Forty a year: the bracket behind a carriage wall that holds a pusher's motor above its pinion shaft. Datum: the shaft's axis at mid-length, 91 mm behind the wall.

- Shaft: 30 mm, in flange bearings on the outer faces at ±345; M10 on 83 square. It arrives from behind with its pinions on, 8 mm high, and drops into mesh.
- Motor: seat 156 above the axis; M8 feet, 60 sideways by 158 fore and aft, centred at +100.
- Chain between them at +190; at seat height it is 90 mm over its strands and 18 wide.
- Chain hood: two M5 screws on the seat at +228, ±50 fore and aft.
- Rear cover: M5 screws in each side, 77 behind the axis, 43 below and 87 above it.

A bearing can see 3 kN fore and aft with 2.4 kN up. Oil and dust about.

One folded channel can be both the motor's seat and the two bearing walls, so their distance comes from a single sheet. I make it of 5 mm S235, 690 mm wide and 182 mm deep, with sides 234 mm high. Its front edges are welded to the wall.

Each side has a slot open at the rear, because the shaft can't be threaded in with its pinions on. It is 41 mm high and sits 4 mm above the axis, which leaves 9.5 mm over the seated shaft for the 8 mm drop.

The joint to the wall is 234 x 5 mm. With the load 91 mm behind it, 2.4 kN bends that section at about 5 MPa. The 3 kN does more: the bearing carries it about 20 mm outside the sheet's middle, and those 60 N m across the 5 mm are about 62 MPa. Its pull, 39 mm below the joint's middle, adds 5 MPa. Bending and pull make some 72 MPa together, against the 235 MPa at which S235 yields. The chain passes through a 32 x 110 mm opening. Hood and cover screws get tapped holes, since 5 mm is enough for M5.

The part in build123d (millimetres):

```python
"""Drive shelf, drawn upside down: the origin is on the seat's top face, 156 above the middle of the shaft's axis.

x runs to the right as seen from behind (the brief's +), y to the rear and z down.
"""

from collections import namedtuple
from math import dist
from build123d import *

X = Vector(1, 0, 0)
Y = Vector(0, 1, 0)
SIDES = (-1, 1)  # near, far
CLEAR = {3: 3.4, 4: 4.5, 5: 5.5, 6: 6.6, 8: 9, 10: 11, 12: 13.5, 14: 15.5, 20: 21}  # ISO 273
Unit = namedtuple("Unit", "bore side bolts hole flange boss length ring grub")
UCF206 = Unit(30, 108, 83, 12, 14, 31, 40, 41, 6)
Motor = namedtuple("Motor", "nose gear_d gear_l body_d body_l cowl_d cowl_l shaft_d shaft_l key_l height feet bolt")
PUSH_MOTOR = Motor(0, 140, 100, 138, 135, 148, 140, 22, 45, 28, 90, (158, 60), 8)
WALL_R = 6
Gear = namedtuple("Gear", "module teeth width bore")
PINION = Gear(3, 24, 30, 30)
PINION_R = PINION.module * PINION.teeth / 2
PINION_X = 55
SLIDER_HOME = -166.5
SLIDER_L = 60
PILOT_DEPTH = 5
Rod = namedtuple("Rod", "d module length front mesh screw")  # front end and point of mesh with the pusher at home
DRIVE_ROD = Rod(30, 3, 790, SLIDER_HOME + SLIDER_L / 2 - PILOT_DEPTH, PINION_X, 10)
DRIVE_ROD_Z = 195
PINION_Z = DRIVE_ROD_Z + DRIVE_ROD.d / 2 - PINION.module + PINION_R
SHELF_Y, SHELF_L, SHELF_TOP, SHELF_LOW, SHELF_T, PUSH_CHAIN_Y = 345, 182, 399, 165, 5, 190
COVER_SCREW_X = 132
COVER_SCREW_ZS = (200, 330)
HOOD_L = 44
HOOD_SCREWS = [(s * 50, 16) for s in SIDES]
PUSH_MOTOR_AT = Vector(PINION_X, 150, SHELF_TOP + PUSH_MOTOR.height)
CORNERS = [(a, b) for b in SIDES for a in SIDES]


def four(a, b=None):
    return [(i * a / 2, j * (b or a) / 2) for i, j in CORNERS]


def outline(*points):
    with BuildSketch() as sketch:
        with BuildLine():
            Polyline(*points, close=True)
        make_face()
    return sketch.sketch


def corners_at(sketch, *points):
    return [v for v in sketch.vertices() if any(dist((v.X, v.Y), p) < 0.01 for p in points)]


def bent_section(width, t, r, legs):
    """Folded sheet in the XZ plane: a base on z = 0, with a leg of the given height (0 for none) at each edge."""
    edges = [[(s * width / 2, 0)] + ([(s * width / 2, h), (s * (width / 2 - t), h), (s * (width / 2 - t), t)] if h else [(s * width / 2, t)]) for s, h in zip(SIDES, legs)]
    with BuildSketch() as section:
        add(outline(*edges[1], *edges[0][::-1]))
        fillet(corners_at(section, *[e[0] for e in edges if len(e) > 2]), r + t)
        fillet(corners_at(section, *[e[3] for e in edges if len(e) > 2]), r)
    return Plane.XZ * section.sketch


leg = SHELF_TOP - SHELF_LOW
with BuildPart() as shelf:
    extrude(bent_section(2 * SHELF_Y, SHELF_T, WALL_R, (leg, leg)), SHELF_L / 2, both=True)
    with BuildSketch():
        with Locations((PUSH_CHAIN_Y, 0)):
            RectangleRounded(32, 110, 6)
        with Locations((PUSH_MOTOR_AT.Y - PUSH_MOTOR.gear_l / 2, 0)), Locations(four(*PUSH_MOTOR.feet[::-1])):
            Circle(CLEAR[PUSH_MOTOR.bolt] / 2)
        with Locations([(PUSH_CHAIN_Y + HOOD_L / 2 + out, x) for x, out in HOOD_SCREWS]):
            Circle(5 / 2)
    extrude(amount=SHELF_T, mode=Mode.SUBTRACT)
    with BuildSketch(Plane((0, 0, SHELF_TOP - PINION_Z), x_dir=Y, z_dir=X)):  # UCF206 flanges
        with Locations((SHELF_L / 2, -4)):  # the shaft goes in from behind, and its pinions drop into mesh
            SlotCenterToCenter(SHELF_L, 41)
        with Locations([(COVER_SCREW_X - PINION_X, PINION_Z - z) for z in COVER_SCREW_ZS]):
            Circle(5 / 2)
        with Locations(four(UCF206.bolts)):
            Circle(CLEAR[10] / 2)
    extrude(amount=SHELF_Y, both=True, mode=Mode.SUBTRACT)

result = shelf.part
```
